A small sight for centring an instrument over a ground mark is focused by turning this nut. Measure from the shoulder of the sight's fixed tube, outward.

On the tube a 15 mm journal runs from 0 to 5 mm. It has an O-ring groove from 0.5 to 1.9, and a second groove, 2.06 wide and 13.4 mm across, centred at 3.4, to keep the nut from coming off. The moving draw tube is keyed against turning. Its external thread, M17 × 0.5, begins at 6.4 in mid position and must travel 0.5 mm each way. A moulded grip with a 20.2 mm bore is bonded over the nut. Another ring can come as close as 8.7 mm.

It is turned by hand, must not creep, and must feel smooth in frost at −20 °C. Aluminium tubes, IP65, 3,000 a year.

A nut that turns but stays in place, on a keyed tube, moves the reticle without rotating it. One turn each way covers the travel.

I turn it from brass C360, which runs well on anodised aluminium. Bore and thread are cut in one chucking, so they share an axis. The 15.05 mm bore is 4.7 mm long and runs on the journal over the O-ring, whose drag holds the setting. The M17 × 0.5 thread is 2.8 mm long, and at least 1.4 mm of it stays fully engaged at the end of travel. A short relief separates the two.

An M2 set screw at 3.4 mm enters the tube's second groove. It leaves the nut free to turn with only 0.06 mm of end play, and it lies below the surface, so the grip slides over it.

The outside is 20 mm for the grip, and the nut ends at 8.6 mm.

The part in CadQuery (millimetres):

```python
"""Plummet nut. z runs outward along the sight; the shoulder of the fixed tube is at z = 96 (TUBE_END)."""

import cadquery as cq

EYE_HOST = 17

TUBE_END = 96
DRAW_TRAVEL = 0.5
NUT_SCREW_Z = TUBE_END + 3.4
DRAW_THREAD_Z = TUBE_END + 6.4
NUT_END = TUBE_END + 8.6
PLUMMET_NUT = [(7.525, TUBE_END + 0.1), (10, TUBE_END + 0.1), (10, NUT_END), (EYE_HOST / 2, NUT_END), (EYE_HOST / 2, DRAW_THREAD_Z - DRAW_TRAVEL - 0.1),
               (8.25, DRAW_THREAD_Z - DRAW_TRAVEL - 0.1), (8.25, TUBE_END + 4.8), (7.525, TUBE_END + 4.8)]

piece = cq.Workplane("XZ").polyline(PLUMMET_NUT).close().revolve(360, (0, 0), (0, 1))
piece = piece.faces("<Z").edges().chamfer(0.3)
piece = piece.faces(">Z").edges(cq.selectors.RadiusNthSelector(-1)).chamfer(0.3)

# M2 hole toward the axis, for a set screw
set_screw = cq.Workplane("YZ", origin=(10, 0, NUT_SCREW_Z)).circle(2 / 2).extrude(-2.6)

result = piece.cut(set_screw)
```
